Fixed frame under a drawing robot's tilting arm drive. x, y from the body's axis, z from the table; 30,000 yearly.

- Base bosses, 6 across, top z 24: (-12, ±38.5), (33, ±38.5).
- Hold down a cell along x at y 24, top z 22.1, through 3 mm foam.
- Carry a 3 mm hinge pin along x at y 28, z 36, between drive lugs at x -14.5 and 39.5. Load 210 g; boxed drop 1 m.
- Locate a lever hub, 7 × 18, on the pin at x 20.
- Motor below: shaft (20, -26), screws (12, -8.5), (12, -43.5).
- Stop a cam lug, 2.4 wide, radius 12.5–17.5, z 28–31, at -4°, turning clockwise.
- Limit tilt to 1° down, 2.4° up at the drive floor's slot, 5.4 × 6.4, (0, -40), z 43.5–45.5.
- Clear a 28 mm can at (-8, 0), bottom z 24.5.
- Board underside z 52, screws (-36, ±20.5). Ribs of the base stand under both, top z 24, and take the push of the plugs.
- Let two leads rise from plugs below: (21, 39.2), top z 18.6, and (-4.6, 45.5), top z 20.4.

So many fixed points on one level suggest a single plate with everything moulded on. It is ABS, injection moulded, 2 mm thick with its underside at z 24, where it sits on the bosses and presses the foam on the cell. Ribs 3 mm high stiffen it between the towers and along one edge.

The pin is pressed into two towers, 3 mm thick and 9 wide, each propped by two ribs. Their holes are reamed in line to 2.96 mm, because drafted holes would hold the pin only at one end. A rest holds the lever's hub until the pin is through, and two cheeks keep it at x 20 from then on.

At (0, -40) a post with a 7.4 mm shoulder stops the tilt downward, and a washer-head screw in its top stops it upward. The same post takes a sideways knock. A 3 mm post stops the cam's lug. The tall posts are cored from below. One notch lets the motor can dip into the plate, and another lets the leads up.

The model, in CadQuery:

```python
"""Chassis. Carries the hinge, the lift motor and the motor board, and straps the cell down."""

import math
import cadquery as cq

PLATE = 2  # inner mouldings
RIB = 1.3
FINE_DRAFT = 0.7  # ribs, bosses and bores
PIN_DRAFT = 0.6  # holes for tapping screws
LEAD_IN = 0.4
PLAY = 0.2  # on the diameter of a moulded running fit
TIGHT = 0.04
SMALL_PILOT = 1.7
SMALL_BOSS = 4.6
CASE_CLEAR = 3.2
CASE_BOSS = 6
LARGE_PILOT = 2.8
LARGE_BOSS = 7
SHORT_SCREW = 6.5
BOSS_ROOT = 0.5  # fillet
POST_WALL = 1.2
NEST_D, NEST_H = 8.8, 1.5  # ring that locates a plate on a boss
SEAM_Z = 60
MOTOR_BOARD_Z = 52
MOTOR_BOARD_SCREWS = ((-36, -20.5), (-36, 20.5))
CHASSIS_Z, CHASSIS_RIB_H = 24, 3
CHASSIS_X, CHASSIS_Y, CHASSIS_NOTCH = (-21, 40), (-48, 44), (-6, 27, 35)
CHASSIS_EAR = (-40.5, 25.5)  # outer corner of the two ears under the motor board
MOTOR_BAY = (7, 15.5)  # end and half width of the notch into which the drive's motor can dips
CHASSIS_SCREWS = ((-12, -38.5), (33, -38.5), (-12, 38.5), (33, 38.5))
HINGE_Y, HINGE_Z, HINGE_X, HINGE_SPAN = 28, 36, -17.5, 60
PIN_D = 3
LUG_T = 3
TOWER_W = 9
LUG_END = 4.5
LUG_RIB_L = 8
LIMIT_AT = (0, -40)
LIMIT_SHOULDER_D = 7.4
TILT_DOWN, TILT_UP = 1, 2.4
CAM_AT = (20, -26)
CAM_R = 13.5
CAM_SKIRT_Z = 28
CAM_TURN, CAM_DROP = 90, 4  # from the parked pose: up until the pen is lifted, and down to its home post
CAM_LUG, CAM_LUG_ANGLE = (4, 2.4, 3), 45
STOP_POST_D = 3
LEVER_BOSS = (7, 18)
MOTOR_GAP = 16.5  # from SEAM_Z down to the underside of the drive's floor
MOTOR_BOSS_H = 9
CRADLE_Z = SEAM_Z - MOTOR_GAP
HUB_SCREW = (2.2, 8, 8, 1.8)  # thread, length, washer head, its height
MOTOR_OFFSET = 8
MOTOR_EAR_PITCH = 35
MOTOR_PILOT = 9


def sin(angle):
    return math.sin(math.radians(angle))


def cos(angle):
    return math.cos(math.radians(angle))


def polar(radius, angle):
    return radius * cos(angle), radius * sin(angle)


def lean(height, draft=FINE_DRAFT):
    """How far a drafted wall of that height leans."""
    return abs(height) * sin(draft) / cos(draft)


MOTOR_SCREWS = [(-MOTOR_OFFSET, side * MOTOR_EAR_PITCH / 2) for side in (-1, 1)]
CHASSIS_TOP = CHASSIS_Z + PLATE
LUG_X = (HINGE_X + LUG_T / 2, HINGE_X + HINGE_SPAN - LUG_T / 2)
TOWER_X = (LUG_X[0] + LUG_T + PLAY, LUG_X[1] - LUG_T - PLAY)
LIMIT_TOP = CRADLE_Z + PLATE + lean(HINGE_Y - LIMIT_AT[1] + HUB_SCREW[2] / 2, TILT_UP)
CAM_ANGLE = -CAM_TURN / 2  # its uphill side, in the parked pose


def turned(*points):
    """A solid about z from the corners (radius, z) of its section."""
    return cq.Workplane("XZ").polyline(points).close().revolve(360, (0, 0, 0), (0, 1, 0))


def boss(d, root, tip, draft=FINE_DRAFT):
    """A round boss, d across at its tip."""
    return turned((0, root), (d / 2 + lean(tip - root, draft), root), (d / 2, tip), (0, tip))


def bore(d, mouth, end, lead=0.3, draft=0):
    """A pin-cored hole with a lead-in at its mouth."""
    step = math.copysign(lead, end - mouth)
    return turned(
        (0, mouth - step),
        (d / 2 + 2 * lead, mouth - step),
        (d / 2, mouth + step),
        (d / 2 - lean(end - mouth, draft), end),
        (0, end),
    )


def pilot_hole(d, mouth, end):
    """A drafted hole for a tapping screw, d across where its thread bites."""
    return bore(d + 2 * lean(SHORT_SCREW / 2, PIN_DRAFT), mouth, end, draft=PIN_DRAFT)


def screw_boss(d, root, tip):
    """A boss with a filleted root."""
    r, sunk = d / 2 + lean(tip - root), root - BOSS_ROOT
    tangent = BOSS_ROOT / math.tan(math.radians(90 + FINE_DRAFT) / 2)
    return (
        cq.Workplane("XZ")
        .moveTo(0, sunk)
        .lineTo(r + BOSS_ROOT + 0.1, sunk)
        .lineTo(r + BOSS_ROOT + 0.1, root)
        .lineTo(r + tangent, root)
        .tangentArcPoint((r - tangent * sin(FINE_DRAFT), root + tangent * cos(FINE_DRAFT)), relative=False)
        .lineTo(d / 2, tip)
        .lineTo(0, tip)
        .close()
        .revolve(360, (0, 0, 0), (0, 1, 0))
    )


def cored_post(body, at, d, pilot, under, tip, depth):
    """A tall screw boss on a plate, cored from the plate's underside up toward its pilot hole."""
    place = (*at, 0)
    return (
        body.union(screw_boss(d, under + PLATE, tip).translate(place))
        .cut(pilot_hole(pilot, tip, tip - depth).translate(place))
        .cut(boss(d - 2 * POST_WALL, under, tip - depth - RIB).translate(place))
    )


def rib(x, y, length, width, root, height):
    """A drafted rib, length along x and width along y at its root."""
    return cq.Workplane("XY", origin=(x, y, root)).rect(length, width).extrude(height, taper=FINE_DRAFT)


def gusset(root, tip, start, length):
    """A triangular rib along x that props what stands within that radius."""
    slope = (
        cq.Workplane("XZ")
        .polyline([(start, tip), (start + length, root + RIB), (start + length, tip)])
        .close()
        .extrude(RIB, both=True)
    )
    return rib(
        start + (length - LEAD_IN) / 2, 0, length + LEAD_IN, RIB + lean(tip - root), root, tip - root
    ).cut(slope)


def nest(face):
    """A ring under a plate that centres it on a screw boss."""
    inner, tip = (CASE_BOSS + PLAY) / 2, face - NEST_H
    return turned((inner, face), (NEST_D / 2, face), (NEST_D / 2, tip), (inner + 0.3, tip), (inner, tip + 0.3))


def motor_seat(body, face, at):
    """Bosses and pilot bore for a stepper that sits on the underside of a plate."""
    for x, y in MOTOR_SCREWS:
        place = (at[0] + x, at[1] + y, 0)
        body = body.union(boss(LARGE_BOSS, face + PLATE, face + MOTOR_BOSS_H).translate(place))
        body = body.cut(pilot_hole(LARGE_PILOT, face, face + MOTOR_BOSS_H).translate(place))
    return body.cut(bore(MOTOR_PILOT + PLAY, face, face + PLATE).translate((*at, 0)))


def hinge_ear(root, width, hole):
    """A round-topped ear from a plate at that height to past the hinge, propped by two ribs on its inner side and drilled."""
    ear = (
        rib(0, 0, LUG_T + 2 * lean(HINGE_Z - root), width, root, HINGE_Z - root + LUG_END)
        .faces(">Z")
        .edges("|X")
        .fillet(LUG_END - 1)
    )
    for y in (1 - width / 2, width / 2 - 1):
        ear = ear.union(gusset(root, HINGE_Z, LUG_T / 2, LUG_RIB_L).translate((0, y, 0)))
    drill = bore(hole, -LUG_T / 2, LUG_T / 2 + PLAY).rotate((0, 0, 0), (0, 1, 0), 90)
    return ear.cut(drill.translate((0, 0, HINGE_Z)))


(x0, x1), (y0, y1), (notch0, notch1, notch_y), (ear_x, ear_y) = CHASSIS_X, CHASSIS_Y, CHASSIS_NOTCH, CHASSIS_EAR
(lug_l, lug_w, lug_h), (bay_x, bay_y), (boss_d, boss_l) = CAM_LUG, MOTOR_BAY, LEVER_BOSS
track = CAM_R + lug_l / 2 + 0.5
stop_angle = CAM_ANGLE - CAM_DROP + CAM_LUG_ANGLE - math.degrees(math.asin((lug_w + STOP_POST_D) / 2 / track)) - 0.3

outline = [
    (x0, y0), (x1, y0), (x1, y1), (notch1, y1), (notch1, notch_y), (notch0, notch_y), (notch0, y1), (x0, y1),
    (x0, ear_y), (ear_x, ear_y), (ear_x, bay_y), (bay_x, bay_y),
    (bay_x, -bay_y), (ear_x, -bay_y), (ear_x, -ear_y), (x0, -ear_y),
]
chassis = (
    cq.Workplane("XY", origin=(0, 0, CHASSIS_Z))
    .polyline(outline)
    .close()
    .extrude(PLATE)
    .edges("|Z")
    .fillet(4)
)

tower = hinge_ear(CHASSIS_TOP, TOWER_W, PIN_D - TIGHT)
for x, turn in zip(TOWER_X, (0, 180)):
    chassis = chassis.union(tower.rotate((0, 0, 0), (0, 0, 1), turn).translate((x, HINGE_Y, 0)))

# ribs between the towers and along the edge
chassis = chassis.union(
    rib(sum(TOWER_X) / 2, HINGE_Y, TOWER_X[1] - TOWER_X[0], RIB, CHASSIS_TOP, CHASSIS_RIB_H)
)
chassis = chassis.union(
    rib(x1 - RIB, (y0 + HINGE_Y) / 2, RIB, HINGE_Y - y0 - 2 * TOWER_W, CHASSIS_TOP, CHASSIS_RIB_H)
)

# a rest for the lever's boss until the pin is in, and cheeks that keep it in its place
rest_h = HINGE_Z - boss_d / 2 - 2 * PLAY - CHASSIS_TOP
cheek_h = HINGE_Z - PIN_D / 2 - 2 * PLAY - CHASSIS_TOP
chassis = chassis.union(rib(CAM_AT[0], HINGE_Y, boss_l + RIB, RIB + PLAY, CHASSIS_TOP, rest_h))
for side in (-1, 1):
    cheek_x = CAM_AT[0] + side * (boss_l + RIB + 2 * PLAY) / 2
    chassis = chassis.union(rib(cheek_x, HINGE_Y, RIB + PLAY, boss_d / 2, CHASSIS_TOP, cheek_h))

chassis = motor_seat(chassis, CHASSIS_Z, CAM_AT)

# the cam homes against this post
stop_x, stop_y = polar(track, stop_angle)
chassis = chassis.union(
    boss(STOP_POST_D, CHASSIS_TOP, CAM_SKIRT_Z + lug_h).translate((CAM_AT[0] + stop_x, CAM_AT[1] + stop_y, 0))
)

# the drive's floor plays between this shoulder and a screw's head
shoulder_z = CRADLE_Z - lean(HINGE_Y - LIMIT_AT[1] + LIMIT_SHOULDER_D / 2, TILT_DOWN)
chassis = chassis.union(boss(LIMIT_SHOULDER_D, CHASSIS_TOP, shoulder_z).translate((*LIMIT_AT, 0)))
chassis = cored_post(chassis, LIMIT_AT, SMALL_BOSS, SMALL_PILOT, CHASSIS_Z, LIMIT_TOP, HUB_SCREW[1] + 1)

for at in MOTOR_BOARD_SCREWS:
    chassis = cored_post(chassis, at, SMALL_BOSS, SMALL_PILOT, CHASSIS_Z, MOTOR_BOARD_Z, SHORT_SCREW)

for x, y in CHASSIS_SCREWS:
    chassis = chassis.union(nest(CHASSIS_Z).translate((x, y, 0)))
    chassis = chassis.cut(bore(CASE_CLEAR, CHASSIS_TOP, CHASSIS_Z).translate((x, y, 0)))

result = chassis
```
